This part joins a robot's upper arm to its reducer, and carries the buffer that ends the arm's swing.

Datum: the drive axis and the reducer's flange face. Depths run toward the arm. Angles run counter-clockwise from the arm's line, seen from the reducer.

- Reducer: 32 mm bore, six M8 on a 60 mm circle from 0 degrees, a 6 mm dowel at 30 degrees, flat face 80 mm across.
- Arm plate: at depth 27, with the same bore and holes. Two M5 screws at 90 and 270 degrees on that circle, and a central M6 stud, come from the arm's side.
- Buffer pack: 24 mm wide, 33 high, 35 thick when free, to be held at 34. Centre 68 mm out at 129 degrees, depth 9.5. Two 5 mm pins, 12 mm apart, cross it at depth 20.
- Fixed stop pins, 13 mm across, sweep at radius 70 down to depth 13 and must reach the pack: 7 kN.
- A 5 mm zeroing pin at radius 84, 145 degrees.
- Peak torque 280 Nm. Wash water outside. 450 a year.

Pilots, threads and a heavy stop on one piece, 450 times a year, suit milling from 6061.

The body is a 27 mm thick disc, 92 mm across. Six M8 bolts at about 20 kN each, with friction of 0.15, carry 6 × 20 × 0.15 × 30 = 540 Nm against the drive's 280, and against the 7 × 70 = 490 Nm at most that a stop pin puts on the joint. The pilot toward the reducer has 0.1 mm of play, so that it and the dowel enter together.

A fork grows out at 129 degrees. Its slot is 34 mm wide and squeezes the pack by 1 mm. The cheeks are 15 mm thick: 7 kN acting 20 mm beyond the slot's floor bends one with 7000 × 20/1012 = 138 MPa there, against a yield of 276. Notch and pin hole leave 8 mm of its height, in strips of 3.5 and 4.5 mm, and the push lies above that neck, so it twists it too. With half of the 7 kN on the cheek's tip, 16 mm beyond the hole and 17.75 mm above the lower strip's middle, bending gives 3500 × 16/300 = 187 MPa. The strips' middles are 9 mm apart, so the upper one takes 3500 × 17.75/9 = 6900 N across 3.5 × 15 mm: 131 MPa of shear, and √(187² + 3 × 131²) = 294 together. That is past yield: a stop at full speed can leave a cheek bent. The cheeks must become 18 mm thick, on a lug 70 mm wide whose corners are rounded to 8 mm, so that it sweeps no wider: 130 MPa and 110, together 230. Until then, look the cheeks over for bending and cracks after a stop at full speed. Notches 14 mm deep let the stop pins pass through the cheeks and meet the pack itself. The buffer's pins run below the notches.

Each face has an O-ring groove outside the bolts, for rings of 73 mm toward the reducer and 82 mm toward the arm.

The part in CadQuery (millimetres):

```python
"""Arm hub. Sits between the reducer's flange and the arm, and carries the stop lug.
z = 0 is the arm's middle plane, and z runs toward the reducer, whose flange face lies at z = 53: the brief's depth is 53 - z."""

import math
import cadquery as cq

LIMIT_UP, LIMIT_DOWN = 45, 113  # the arm's soft limits, in degrees above and below level
PITCH = {3: 0.5, 4: 0.7, 5: 0.8, 6: 1, 8: 1.25, 10: 1.5, 12: 1.75}
TAP_DRILL = {3: 2.5, 4: 3.3, 5: 4.2, 6: 5, 8: 6.8, 10: 8.5, 12: 10.2}
CLEAR = {3: 3.4, 4: 4.5, 5: 5.5, 6: 6.6, 8: 9, 10: 11, 12: 14}
DEPTH = {"reducer": 20, "ring": 6.2, "eyebolt": 20, "lid": 10, "small": 7, "motor": 18, "cover": 11, "plug": 15,
         "arm screw": 12, "stud": 16, "cap stud": 13.5, "pillar": 10, "earth": 10, "housing": 9, "clamp": 9, "stop": 11,
         "hood": 9}  # of blind threads
LEAD_IN = 0.5
PLAY = 0.04
CORD, GROOVE_W, GROOVE_H = 1.5, 2, 1.15  # O-rings between machined faces
REDUCER_FACE = 53
OUTPUT_PCD = 60
OUTPUT_PILOT = 32
OUTPUT_PILOT_H = 4
STOP_R = 70
STOP_ANGLES = (-5, 195)
ZERO_PLACE = (81, 23)
ZERO_D = 5
HUB_R = 46
SEAM_Z = 20
ARM_PLATE_T = 6
LUG_R, LUG_W, LUG_SLOT, LUG_SLOT_FROM, LUG_CORNER = 87, 64, 34, 48, 7  # a fork that holds the buffer
LUG_TRACK, LUG_TRACK_Z = 15, 39  # the stop pins pass through notches in its cheeks
LUG_ANGLE = (sum(STOP_ANGLES) + LIMIT_DOWN - LIMIT_UP) / 2  # the buffer meets a stop pin 1.4 degrees past each soft limit
BUFFER_AT = (68, 43.5)
BUFFER_PIN = (5, 60)
BUFFER_PIN_PITCH = 12
BUFFER_PIN_DROP = 10.5
HUB_DOWEL, HUB_DOWEL_ANGLE = (6, 40), 30  # clocks arm and hub to the reducer's flange
HUB_PLAY = 0.1  # of the hub's pilot in the reducer, so that pilot and dowel enter together
HUB_ORING = 73
PLATE_ORING = 82


def polar(r, angle):
    return r * math.cos(math.radians(angle)), r * math.sin(math.radians(angle))


def circle_of(pcd, count, start=0):
    return [polar(pcd / 2, start + 360 * k / count) for k in range(count)]


def disc(d, z0, z1, at=((0, 0),)):
    """Round stock between two levels."""
    return cq.Workplane(origin=(0, 0, z0)).pushPoints(at).circle(d / 2).extrude(z1 - z0)


def drill_depth(m, thread):
    return thread + 3 * PITCH[m]


def tapped(m, z0, z1, at):
    """Blind threads from z0 to z1, with the drilled hole that runs on behind them."""
    return disc(m, z0, z1, at).union(disc(TAP_DRILL[m], z0, z0 + drill_depth(m, z1 - z0), at))


def oring_groove(d, cord=CORD, width=GROOVE_W):
    """Inner and outer diameter of the face groove for an O-ring of that bore."""
    return d + cord - width, d + cord + width


def ring(inside, outside, z0, z1):
    return cq.Workplane(origin=(0, 0, z0)).circle(outside / 2).circle(inside / 2).extrude(z1 - z0)


HUB_DOWEL_AT, CAP_SCREWS = polar(OUTPUT_PCD / 2, HUB_DOWEL_ANGLE), circle_of(OUTPUT_PCD, 2, 90)
BUFFER_PINS = [(BUFFER_AT[0] + s * BUFFER_PIN_PITCH / 2, BUFFER_AT[1] - BUFFER_PIN_DROP) for s in (-1, 1)]
OUTPUT_BOLTS = circle_of(OUTPUT_PCD, 6)

low, pilot, nose = SEAM_Z + ARM_PLATE_T, OUTPUT_PILOT - PLAY, OUTPUT_PILOT - HUB_PLAY
height = REDUCER_FACE - low
root = math.sqrt(HUB_R**2 - LUG_W**2 / 4)

# The hub with the fork that holds the buffer, drawn with the stop lug along x
slot = (
    cq.Workplane(origin=(LUG_R, 0, low))
    .rect(2 * (LUG_R - LUG_SLOT_FROM), LUG_SLOT)
    .extrude(height)
    .edges("|Z")
    .fillet(LUG_CORNER)
)
body = (
    cq.Workplane(origin=(LUG_R / 2, 0, low))
    .rect(LUG_R, LUG_W)
    .extrude(height)
    .edges("|Z")
    .fillet(4)
    .cut(slot)
    .union(disc(2 * HUB_R, low, REDUCER_FACE))
)
body = (
    body.edges("|Z")
    .edges(cq.selectors.BoxSelector((root - 1, -LUG_W, low), (root + 1, LUG_W, REDUCER_FACE)))
    .fillet(LUG_CORNER)
    .cut(ring(2 * STOP_R - LUG_TRACK, 2 * STOP_R + LUG_TRACK, LUG_TRACK_Z, REDUCER_FACE))
    .cut(disc(ZERO_D, low, REDUCER_FACE, [ZERO_PLACE]))
    .cut(cq.Workplane("XZ").pushPoints(BUFFER_PINS).circle(BUFFER_PIN[0] / 2).extrude(LUG_W, both=True))
    .rotate((0, 0, 0), (0, 0, 1), LUG_ANGLE)
)

# Pilots
body = (
    body.union(disc(nose, REDUCER_FACE, REDUCER_FACE + OUTPUT_PILOT_H))
    .union(disc(pilot, low - OUTPUT_PILOT_H, low))
    .faces(">Z or <Z")
    .edges()
    .chamfer(LEAD_IN)
)

# Bolts, O-ring grooves, dowel and threads
result = (
    body.cut(disc(CLEAR[8], low, REDUCER_FACE, OUTPUT_BOLTS))
    .cut(ring(*oring_groove(PLATE_ORING), low, low + GROOVE_H))
    .cut(ring(*oring_groove(HUB_ORING), REDUCER_FACE - GROOVE_H, REDUCER_FACE))
    .cut(disc(HUB_DOWEL[0], low, REDUCER_FACE, [HUB_DOWEL_AT]))
    .cut(tapped(5, low, low + DEPTH["pillar"], CAP_SCREWS))
    .cut(tapped(6, low - OUTPUT_PILOT_H, low - OUTPUT_PILOT_H + DEPTH["cap stud"], [(0, 0)]))
)
```
